- Side wall of a delivery robot's cabinet.
- Datum: deck top, robot's middle; x outward, y rearward. Inner face: x 168.
- Deck, M5: x 152; y −130, 20, 170.
- M4, inside: shelf y −146, 45, 150, z 293; top plate y −112, 60, 180, z 658; braces y 191, z 132.5 ±9, 479.5 ±9.
- M4, outside: door-rail bar y −92, z 52, 177, 277, 410, 510, 610; skin y ±140, z 660 and y ±122, z 317.5.
- Door shafts, 8 thick: y −45, 5; z 672; bearing bolts M4 at ±18.5.
- Belt idlers: same y, z 22 and 292; slide 8 up, 2 down; M4 screws 32 and 52 above.
- Compartment fronts, M3: x 176, y −167, z 132.5 ±90, 479.5 ±90.
- Opposite wall: mirrored, plus sensors, M3: y −122 ±4.5, z 38, 286, 348, 612.
- Load: 15 kg payload, 50 N per door.
- 1,000 yearly.

The loads are small, but the wall is large and stands high, so weight decides. I use 2 mm aluminium 5052, laser cut and bent, and leave it bare. Two windows, 136 mm wide behind the door drives, save another 0.37 kg.

The foot turns inward, because rails and belts fill the space outside. The front edge turns 14 mm outward, clear of the compartments. This flange takes the M3 fixings and stiffens the long free edge.

The top edge rises by 18 mm round the two shafts, to hold their bearing units. The shafts pass through 12 mm holes. Slots of 10 × 20 mm let the idlers' fixings slide through their 10 mm of adjustment.

Where idlers, skin, sensors and compartment fronts are fixed, the holes are sized for clinch nuts. The small M3 ones are drilled after bending, as some lie close to the bend. The sensor holes are made here too, though unused, so the two walls are exact mirror images.

The model, in build123d:

```python
"""Left wall. Here z runs from the floor, 270 below the deck's top."""

from build123d import *

WALL = 3
DECK_TOP = 270
UPPER_TRAVEL = 280
LOWER_TRAVEL = 245
TAB_Y = 140
TAB_Z = 930
STIFFENER_Y = 122
PANEL_POST_Z = 587.5
ROOMS = {"lower": (402.5, 235), "upper": (749.5, 315)}  # middle and height
MOUTH_Y = -170  # front face of the compartments' flanges, which are WALL thick
JAMB_X, JAMB_SCREW_X, JAMB_SCREW_DZ = 182, 176, 90
BRACE_Y = 205
SIDE_X, SIDE_T = 168, 2  # inner face and thickness of the cabinet's walls
TOP_Z = 914
CLEAR = {3: 3.4, 4: 4.5, 5: 5.5, 6: 6.6}  # clearance holes
CLINCH = {3: (4.2, 6.3, 1.5), 4: (5.4, 7.9, 2), 5: (6.4, 8.7, 2), 6: (8.7, 11, 4)}  # self-clinching nuts: shank, body, height
NUT_HOLE = {d: nut[0] for d, nut in CLINCH.items()}
BOTH = (-1, 1)
THIN = 2  # sheet of the braces
SIDE_OUT, SIDE_FRONT, SIDE_TOP = SIDE_X + SIDE_T, MOUTH_Y + WALL, 940
SIDE_FEET = [(152, y) for y in (-130, 20, 170)]
SHELF_TABS = (-146, 45, 150)
SHELF_SCREW_Z = 563
TOP_TABS, TOP_SCREW_Z = (-112, 60, 180), 928
BRACE_SCREW_Y = 191
RAIL_Y = -92
BAR_SCREWS_Z = (322, 447, 547, 680, 780, 880)
BELT_PITCH = 5
TEETH = 20
SHAFT_Z = 942
IDLER_SLOTS = (32, 52)
IDLER_SLACK, IDLER_TAKE_UP = 8, 2  # it slides up to let the belt over its flange, and down to tension it
UNIT_PITCH = 37  # between the bolts of a flanged bearing unit KFL08
DOORS = {  # travel; shaft's y; way that the motor points; belt length; heights of carriage and belt clamp when shut; rail's length and middle
    "lower": dict(travel=LOWER_TRAVEL, y=-45, motor=-1, belt=1400, carriage=312, grip=332, rail=290, middle=434.5),
    "upper": dict(travel=-UPPER_TRAVEL, y=5, motor=1, belt=860, carriage=895, grip=882, rail=325, middle=755),
}
SENSOR_Y = -122
SENSORS = [(299, -1), (565, 1), (609, -1), (891, 1)]  # height, and the way its sensing end points
SENSOR_SCREWS = [(y, -9) for y in (-4.5, 4.5)]


def facing(at, way, x_dir=None):
    """A place whose z axis points that way."""
    return Location(Plane(at, x_dir=x_dir or ((0, 1, 0) if abs(way[0]) > 0.9 else (1, 0, 0)), z_dir=way))


def peg(at, way, d, length, end_d=None):
    """A round from a point along a direction; with end_d it tapers."""
    plane = Plane(facing(at, way))
    return Solid.make_cone(d / 2, end_d / 2, length, plane) if end_d else Solid.make_cylinder(d / 2, length, plane)


def prism(plane, points, start, end, radius=0):
    """An outline on a plane, drawn out along its normal."""
    with BuildPart() as part:
        with BuildSketch(plane.offset(start)) as outline:
            with BuildLine():
                Polyline(*points, close=True)
            make_face()
            if radius:
                fillet(outline.vertices(), radius)
        extrude(amount=end - start, dir=plane.z_dir)
    return part.part


def jamb_screws(name):
    return [(s * JAMB_SCREW_X, ROOMS[name][0] + k * JAMB_SCREW_DZ) for s in BOTH for k in BOTH]


SURROUND_LOW = 279.6


def flange(corner, out, to, width, leg, t, round_off=3, r=None):
    """A leg bent off a sheet's edge. corner: where the outer faces would meet; the sheet runs `out` toward it, and the leg runs on `to`."""
    outer = (r or t) + t
    with BuildPart() as part:
        with BuildSketch(Plane(corner, x_dir=-Vector(out), z_dir=Vector(to).cross(Vector(out)))):
            with BuildLine():
                Polyline((t, outer), (t, leg), (0, leg), (0, outer))
                RadiusArc((0, outer), (outer, 0), -outer)
                Line((outer, 0), (outer, t))
                RadiusArc((outer, t), (t, outer), outer - t)
            make_face()
        extrude(amount=width / 2, both=True)
        if round_off:
            fillet(part.edges().filter_by(Axis((0, 0, 0), out)).group_by(Axis((0, 0, 0), to))[-1], round_off)
    return part.part


def holes(points, way, d, depth=12):
    """Through holes, each given by a point in the sheet."""
    return [peg(Vector(at) - Vector(way) * depth / 2, way, d, depth) for at in points]


def window(at, way, w, h, r, depth=12):
    """A cut-out with round corners; with r = w / 2 or h / 2, a slot."""
    with BuildPart() as part:
        with BuildSketch(Plane(facing(at, way))):
            SlotOverall(max(w, h), 2 * r, rotation=90 * (h > w)) if 2 * r == min(w, h) else RectangleRounded(w, h, r)
        extrude(amount=depth / 2, both=True)
    return part.part


def idler_z(door):
    return SHAFT_Z - (DOORS[door]["belt"] - TEETH * BELT_PITCH) / 2


SENSOR_HOLES = [(SENSOR_Y + y, height + way * z) for height, way in SENSORS for y, z in SENSOR_SCREWS]
IDLER_HOLES = [(DOORS[door]["y"], idler_z(door) + z) for door in DOORS for z in IDLER_SLOTS]
UNIT_HOLES = [(DOORS[door]["y"] + s * UNIT_PITCH / 2, SHAFT_Z) for door in DOORS for s in BOTH]
BAR_HOLES = [(RAIL_Y, z) for z in BAR_SCREWS_Z]
SHELF_HOLES = [(y, SHELF_SCREW_Z) for y in SHELF_TABS]
TOP_HOLES = [(y, TOP_SCREW_Z) for y in TOP_TABS]
PANEL_POSTS = [(s * STIFFENER_Y, PANEL_POST_Z) for s in BOTH]
IDLER_SLIDE, IDLER_MID = IDLER_SLACK + IDLER_TAKE_UP, (IDLER_SLACK - IDLER_TAKE_UP) / 2
BRACE_HOLES = [(BRACE_SCREW_Y, mid + s * 9) for mid, _ in ROOMS.values() for s in BOTH]

t, front, back, foot = SIDE_T, SIDE_FRONT + 2 * SIDE_T, BRACE_Y + THIN, DECK_TOP + 2 * SIDE_T
ahead, behind = DOORS["lower"]["y"] - 28, DOORS["upper"]["y"] + 28
outline = [(front, foot), (back, foot), (back, SIDE_TOP), (behind + 10, SIDE_TOP), (behind, SHAFT_Z + 16), (ahead, SHAFT_Z + 16), (ahead - 10, SIDE_TOP), (front, SIDE_TOP)]
with BuildPart() as wall:
    add(prism(Plane.YZ, outline, SIDE_X, SIDE_OUT))
    fillet([e for e in wall.edges().filter_by(Axis.X) if e.center().Z > TOP_Z], 5)
    add(flange((SIDE_OUT, SIDE_FEET[1][1], DECK_TOP), (0, 0, -1), (-1, 0, 0), 330, 28, t))
    add(flange((SIDE_X, SIDE_FRONT, (SURROUND_LOW + TOP_Z) / 2), (0, -1, 0), (1, 0, 0), 626, JAMB_X - SIDE_X, t, 2))
    add([window((SIDE_X, 104, mid + 8), (1, 0, 0), 136, h - 20, 20) for mid, h in ROOMS.values()], mode=Mode.SUBTRACT)
    add([window((SIDE_X, DOORS[door]["y"], idler_z(door) + IDLER_MID), (1, 0, 0), 10, IDLER_SLIDE + 10, 5) for door in DOORS], mode=Mode.SUBTRACT)
    for places, d in ((SENSOR_HOLES, NUT_HOLE[3]), (IDLER_HOLES + PANEL_POSTS + [(s * TAB_Y, TAB_Z) for s in BOTH], NUT_HOLE[4]),
                      (SHELF_HOLES + TOP_HOLES + BRACE_HOLES + UNIT_HOLES + BAR_HOLES, CLEAR[4]), ([(DOORS[door]["y"], SHAFT_Z) for door in DOORS], 12)):
        add(holes([(SIDE_X, *at) for at in places], (1, 0, 0), d), mode=Mode.SUBTRACT)
    add(holes([(*at, DECK_TOP) for at in SIDE_FEET], (0, 0, 1), CLEAR[5]), mode=Mode.SUBTRACT)
    add(holes([(x, SIDE_FRONT, z) for name in ROOMS for x, z in jamb_screws(name) if x > 0], (0, 1, 0), NUT_HOLE[3]), mode=Mode.SUBTRACT)

result = wall.part
```
